This part carries the moving contacts of one switch pole and turns 56 degrees. Origin on its axis at mid-pole; angles at ON, from forward towards up; mm.
- Walls 31 apart, with 25 bores, 2 deep.
- Two pairs of blades, centred at Z +-6.8. Each blade is 10 x 2, with a notch 4.3 wide narrowing to 2, 1.5 deep, at the axis; a leaf spring behind it needs 1.2.
- Each pair grips two 3 thick knives, 19 from the axis: at 101 and -33 degrees for Z > 0, at -101 and 33 for Z < 0.
- A welded cap, 18.6 x 9.4, closes each pair in.
- A 1 thick partition at Z 0 slips over from one side; its slot is 20.6 wide.
- Couplings to the next modules, whose faces are at Z +-17.5: eight teeth, 19 across, one of them at 78.5 degrees, socket at +Z, plug at -Z.
- Blow at the end of travel: up to 21 N m.
- Live at 1,000 V; 40,000 a year.

The rotor must insulate, bear and drive at once, so it is one moulding in flame-retardant PA6-GF30. Two pockets 9.4 mm wide take knife, blades and springs: 3 + 4 + 2.4. Each opens midway between its knives, at 34 degrees either way, so the blades drop in from outside.

A key on each pocket's floor enters the blades' notches and keeps them from sliding lengthwise. It sits on the axis and has no lever, so the floor and the welded cap turn the blades. A spacer 2.6 mm thick keeps a pair apart when it is off the knives and carries the welded cap. Ribs behind the floor take the torque past the pocket.

Journals of 24.6 mm run in the bores. Flanges of 36.6 mm cover the bores from inside and lengthen the surface path to the next module. A groove 20 mm across at its bottom takes the partition.

The teeth engage for 4 mm: 21 N m / 8.4 mm = 2.5 kN on 8 x 4 x 2.2 mm, about 35 MPa.

CAD program (build123d, mm):

```python
"""Rotor."""

from functools import cache
from math import cos, radians, sin
from build123d import *

DRAFT = 0.6
WALL = 2
PLAY = 0.2
HALF = 17.5                     # half the width of a module
INNER = HALF - WALL
ROTOR_TURN = 56
JOURNAL, SPLINE_DEPTH = 12.3, 4.5
ROTOR_R = 16
WAIST_R = 10
FLANGE = 18.3
KNIFE = 6.8
TERMINAL_AT = 101
STRAP_AT = -33
BLADE_W = 10
BLADE_TILT = (TERMINAL_AT + STRAP_AT) / 2
POCKET = 9.4
SPACER = 2.6
KEEPER_SEAT = BLADE_W + 0.3


def level(z):
    return Plane.XY.offset(z)


def polar(r, angle, aside=0):
    """The point r along a ray and aside to its left."""
    return r * cos(radians(angle)) - aside * sin(radians(angle)), r * sin(radians(angle)) + aside * cos(radians(angle))


def flipped(points):
    """A half outline, closed by its mirror image in the X axis."""
    return [*points, *((x, -y, *r) for x, y, *r in reversed(points))]


def outline(points, mode=Mode.ADD):
    """Sketches a face through corners (x, y) or (x, y, radius)."""
    face = Face(Wire.make_polygon([p[:2] for p in points]))
    for x, y, r in (p for p in points if len(p) == 3):
        face = face.fillet_2d(r, face.vertices().sort_by_distance((x, y))[:1])
    add(face, mode=mode)


def drafted(sketch, amount, mode=Mode.ADD, angle=DRAFT, both=False, rounding=0):
    """Extrudes a sketch so that it narrows away from its plane, with true planes and cones, and rounds the far end."""
    plane, faces, solids = sketch.workplanes[0], sketch.sketch.faces(), []
    extrude(amount=amount, mode=Mode.PRIVATE)
    for length in (amount, -amount)[:1 + both]:
        way = Plane(plane.origin, z_dir=plane.z_dir * length)
        for face in faces:
            solid = Solid.extrude(face, plane.z_dir * length)
            solid = solid.draft([f for f in solid.faces() if abs(f.normal_at().dot(plane.z_dir)) < 0.5], way, angle)
            solids.append(solid.fillet(rounding, solid.faces().sort_by(Axis(way.origin, way.z_dir))[-1].edges()) if rounding else solid)
    add(solids, mode=mode)


def spline(play, phase):
    """Sketches the eight-tooth coupling between modules."""
    Circle(7.3 + play)
    with PolarLocations(7.5, 8, phase):
        Rectangle(4 + 2 * play, 2.9 + play)


def pocket_plane(side):
    """The floor of a blade pocket: X along the blades, Z across their width."""
    return Plane((0, 0, side * KNIFE), (*polar(1, side * BLADE_TILT + 90), 0), (*polar(1, side * BLADE_TILT), 0))


@cache
def rotor_pocket(side, way):
    with BuildPart() as p:
        with BuildSketch(pocket_plane(side)) as s:
            Rectangle(120, POCKET)
        drafted(s, way * 60, angle=-0.7)
    return p.part


SPLINE_PHASE = 22.5 + ROTOR_TURN
KEY = [(-1.85, 0), (-0.9, 1.25), (0.9, 1.25), (1.85, 0)]


@cache
def make_rotor():
    """Drawn at ON. Socket at +Z, plug at -Z; between them two blade pockets"""
    with BuildPart() as p:
        with BuildSketch(Plane.XZ):
            outline(flipped([(0, HALF - PLAY), (JOURNAL, HALF - PLAY), (JOURNAL, INNER - PLAY), (FLANGE, INNER - PLAY), (FLANGE, 13.7), (ROTOR_R, 13.5),
                             (ROTOR_R, 0.95), (WAIST_R, 0.7)]))
        revolve(axis=Axis.Z)
        for side in (1, -1):
            with BuildPart(mode=Mode.SUBTRACT):
                add(rotor_pocket(side, -1))
                with BuildSketch(Plane.YZ.offset(8)) as s:  # ribs behind the floor carry the torque past the pocket
                    with Locations((-side * 0.7, side * KNIFE)), GridLocations(6.8, 1, 4, 1):
                        Rectangle(3.8, POCKET + 2)
                drafted(s, -26, Mode.SUBTRACT)
                add(rotor_pocket(side, 1))
            with BuildSketch(Plane((0, 0, side * KNIFE), pocket_plane(side).x_dir, (0, 0, -1))):  # floor and key
                outline([(-15.5, 0), (-13, -3.4), (13, -3.4), (15.5, 0), *KEY[::-1]])
            extrude(amount=POCKET / 2 + 0.3, both=True)
            with BuildSketch(Plane((0, 0, side * KNIFE), pocket_plane(side).x_dir, (0, 0, -1))):  # spacer, with a seat for the keeper
                outline([(-15.3, 0), (15.3, 0), (8, KEEPER_SEAT), (1.5, KEEPER_SEAT), (0, KEEPER_SEAT - 1.5), (-1.5, KEEPER_SEAT), (-8, KEEPER_SEAT)])
            spacer = extrude(amount=2, both=True, mode=Mode.PRIVATE)
            with BuildPart():
                with BuildSketch(pocket_plane(side)) as s:
                    Rectangle(2 * ROTOR_R, SPACER)
                drafted(s, 12, angle=0.7)
                add(spacer, mode=Mode.INTERSECT)
        with BuildSketch(level(HALF)) as s:
            spline(PLAY, SPLINE_PHASE)
        drafted(s, -SPLINE_DEPTH, Mode.SUBTRACT)
        with BuildSketch(level(-HALF)) as s:
            Circle(9.3)
        drafted(s, SPLINE_DEPTH, Mode.SUBTRACT)
        with BuildSketch(level(SPLINE_DEPTH - HALF)) as s:
            spline(0.1, SPLINE_PHASE)
            Circle(5.2, mode=Mode.SUBTRACT)
        drafted(s, 0.3 - 2 * SPLINE_DEPTH)
    return p.part


result = make_rotor()
```
